- Drives one rotor of a toy quadcopter: 2.86 motor turns to one rotor turn.
- Datum: the motor's front face and shaft axis, mm.
- Shaft: 1.0 diameter, 3.2 long, with a flat 0.15 deep from 0.45 off the motor face to the shaft's end.
- Mating gear: acetal crown gear, 20 teeth, module 0.4, pressure angle 20 degrees. Its axis crosses the shaft's at a right angle, 5.5 from the motor face.
- Its teeth lie 1.0 to 1.7 from the motor face. Their tips are 1.28 and their roots 2.14 below the shaft axis; the gear may rise 0.2.
- Its hub begins 3.65 from the motor face.
- Peak torque 1.3 mN m; about 45,000 rpm at full throttle. Grease at assembly only.
- 400,000 a year, with no fitting by hand.

A ratio of 2.86 to a 20-tooth gear means seven teeth. At this size and number they are moulded. Nylon runs well against acetal, better than acetal on itself.

So few teeth would be thin at the root, so the profile is shifted by 0.25 module. That leaves a tip land of 0.15 mm; much more shift would bring the tip to a point. The tip diameter is 3.76 mm, which still leaves 0.06 mm to the crown's roots when that gear has risen.

The peak force is 1.3 mN m / 1.4 mm = 0.93 N. On the tip of one tooth, over the 0.7 mm of contact, it gives 0.93 x 0.86 / (0.7 x 0.535² / 6) = 24 MPa at the root, within PA6's strength.

The 0.98 mm bore presses on the shaft and its flat carries the torque. Behind the bore's lead-in, 0.5 mm remains under the teeth. At 2.8 mm long, the pinion covers the crown's teeth with room for error in pressing.

CAD program (FreeCAD, mm):

```python
"""Pinion, along z from its end nearest the motor, which sits 0.3 in front of the motor's face."""

import math
import FreeCAD as App
import Part
from FreeCAD import Vector

LEAD_IN = 0.3
MOTOR_SHAFT = 1.0
MOTOR_SHAFT_L = 3.2
MOTOR_FLAT = 0.15
MODULE = 0.4
PINION_TEETH = 7
PRESSURE = 20
SHIFT = 0.25
PINION_L = 2.8
PINION_BORE = 0.98
PINION_TIP_R, PINION_ROOT_R = MODULE * (PINION_TEETH / 2 + 0.95 + SHIFT), MODULE * (PINION_TEETH / 2 - 1.2 + SHIFT)


def polar(radius, angle):
    return Vector(radius * math.cos(math.radians(angle)), radius * math.sin(math.radians(angle)), 0)


def bore(d, z1, lead=LEAD_IN):
    """A hole with a lead-in chamfer at its mouth, and the motor shaft's flat beyond the chamfer."""
    mouth = Part.makeCone(d / 2 + lead, d / 2, lead)
    shaft = Part.makeCylinder(d / 2, z1 - lead, Vector(0, 0, lead))
    return [mouth, shaft.cut(motor_flat(lead))]


def pinion_half_angle(radius):
    """Half of the angle that a pinion tooth fills at this radius, in radians."""
    pitch_r, pressure = MODULE * PINION_TEETH / 2, math.radians(PRESSURE)
    involute = lambda angle: math.tan(angle) - angle
    thickness = MODULE * (math.pi / 2 + 2 * SHIFT * math.tan(pressure))
    return thickness / (2 * pitch_r) + involute(pressure) - involute(math.acos(min(1, pitch_r * math.cos(pressure) / radius)))


def motor_flat(z0):
    """What the flat takes off the motor's shaft, from z0 on."""
    return Part.makeBox(MOTOR_SHAFT / 2 + MOTOR_FLAT, 2 * MOTOR_SHAFT, 2 * MOTOR_SHAFT_L, Vector(-MOTOR_SHAFT, -MOTOR_SHAFT, z0))


def spline(points):
    curve = Part.BSplineCurve()
    curve.interpolate(points)
    return curve.toShape()


def make_pinion():
    base_r = MODULE * PINION_TEETH / 2 * math.cos(math.radians(PRESSURE))
    radii = [base_r + (PINION_TIP_R - base_r) * (k / 4) ** 1.5 for k in range(5)]

    def at(radius, side, tooth):
        return polar(radius, tooth * 360 / PINION_TEETH + side * math.degrees(pinion_half_angle(radius)))

    edges = []
    for tooth in range(PINION_TEETH):
        root_middle = polar(PINION_ROOT_R, (tooth + 0.5) * 360 / PINION_TEETH)
        edges += [
            Part.LineSegment(at(PINION_ROOT_R, -1, tooth), at(base_r, -1, tooth)).toShape(),
            spline([at(r, -1, tooth) for r in radii]),
            Part.LineSegment(at(PINION_TIP_R, -1, tooth), at(PINION_TIP_R, 1, tooth)).toShape(),
            spline([at(r, 1, tooth) for r in reversed(radii)]),
            Part.LineSegment(at(base_r, 1, tooth), at(PINION_ROOT_R, 1, tooth)).toShape(),
            Part.Arc(at(PINION_ROOT_R, 1, tooth), root_middle, at(PINION_ROOT_R, -1, tooth + 1)).toShape(),
        ]
    pinion = Part.Face(Part.Wire(edges)).extrude(Vector(0, 0, PINION_L))
    for tool in bore(PINION_BORE, PINION_L, lead=LEAD_IN / 2):
        pinion = pinion.cut(tool)
    return pinion


result = make_pinion()
Part.show(result)
```
